In a suction handpiece this piece shuts a soft hose until a finger presses it. Datum: the hose's axis, x from the nose, z up.

- Hose: 6 mm outside, wall 1.25 mm, on an anvil at x 132, z -3.
- Pivot: a 2 mm pin at x 108, z 8, between bosses 9.5 mm apart.
- Spring: 11 mm outside, 1 mm wire, above the hose at x 132, pressing down on a seat at z 2.3 with 19 N when shut and 28.5 N after 10° of swing.
- A cam round the hose at x 144 to 147 reaches z 4.5 at rest and lifts to z 11.2 for continuous flow.
- The shell's top is at z 9.8 by x 39 and 11.8 by x 90; an opening runs from x 88 to 110.

The fingertip may feel 15 N at most. The handpiece is steamed at 121 °C. 2,000 a year.

Leverage comes first. The spring acts 24 mm from the pivot. A blade that reaches forward to x 39 puts the fingertip about 65 mm away, so it feels 19 x 24 / 65 = 7 N, rising to 10.5 N.

Behind the pivot an arm lies over the hose and carries a blunt edge at x 132. At rest the edge stands 2.1 mm above the anvil, less than the two hose walls, so the hose is shut. Ten degrees lift it by 24 x tan 10° = 4.2 mm and free the full 6 mm. There the blade's tip meets the shell, and a hard squeeze goes straight into it.

The tail runs at z 5.2, 0.7 mm clear of the resting cam. Two small lugs centre the spring.

The spring never lets go, even in steam, so I mould the lever in PPS with 40% glass, which creeps little. It is 9 mm wide, and a hole beside the pivot cores the thick hub.

The model, in build123d:

```python
"""Lever."""

from build123d import *

PIVOT, PINCH_X, CAM_X = (108, 8), 132, 144
LEVER_W = 9
SPRING_Z = 2.3
SPRING_D = 11
SPRING_WIRE = 1


def rounded(*corners):
    """A face through corners (x, y) or (x, y, radius)."""
    face = Face(Wire.make_polygon([c[:2] for c in corners]))
    for x, y, radius in (c for c in corners if len(c) > 2):
        face = face.fillet_2d(radius, [face.vertices().sort_by_distance((x, y, 0))[0]])
    return face if face.normal_at().Z > 0 else -face


seat, tail = SPRING_D / 2 + 0.3, CAM_X + 3.5
blade = [(39, 22, 1), (60, 19.4, 60), (94, 15.2, 4), (104.5, 5, 4)]
arm = [(119.5, 4, 3), (125.5, 0.5), (PINCH_X - 2.2, 0.5), (PINCH_X, -1.2, 1.2), (PINCH_X + 2.2, 0.5), (138.8, 0.5), (141.8, 5.2, 1.5), (tail, 5.2), (tail, 7.4, 1), (139.8, 7.4, 1),
       (PINCH_X + seat, SPRING_Z), (PINCH_X - seat, SPRING_Z), (124, 7.2, 2)]
back = [(114, 8.6, 6), (109, 11.4), (96, 19.3, 6), (60, 23.6, 100), (39, 24.4, 1)]
with BuildPart() as lever:
    with BuildSketch(Plane.XZ):
        add(rounded(*blade, *arm, *back))
    extrude(amount=LEVER_W / 2, both=True, taper=1)
    with Locations((PIVOT[0], 0, PIVOT[1])):
        Cylinder(1.1, LEVER_W, rotation=(90, 0, 0), mode=Mode.SUBTRACT)
    with Locations((PIVOT[0] - 4.3, 0, PIVOT[1] + 2.3)):
        Cylinder(1.7, LEVER_W, rotation=(90, 0, 0), mode=Mode.SUBTRACT)  # cores the hub
    with BuildSketch(Plane((PINCH_X, 0, SPRING_Z - 0.2))):  # two lugs centre the spring
        Circle(SPRING_D / 2 - SPRING_WIRE - 0.3)
        Rectangle(5.6, SPRING_D, mode=Mode.SUBTRACT)
        Rectangle(SPRING_D, 4, mode=Mode.INTERSECT)
    extrude(amount=1.3)

result = lever.part
```
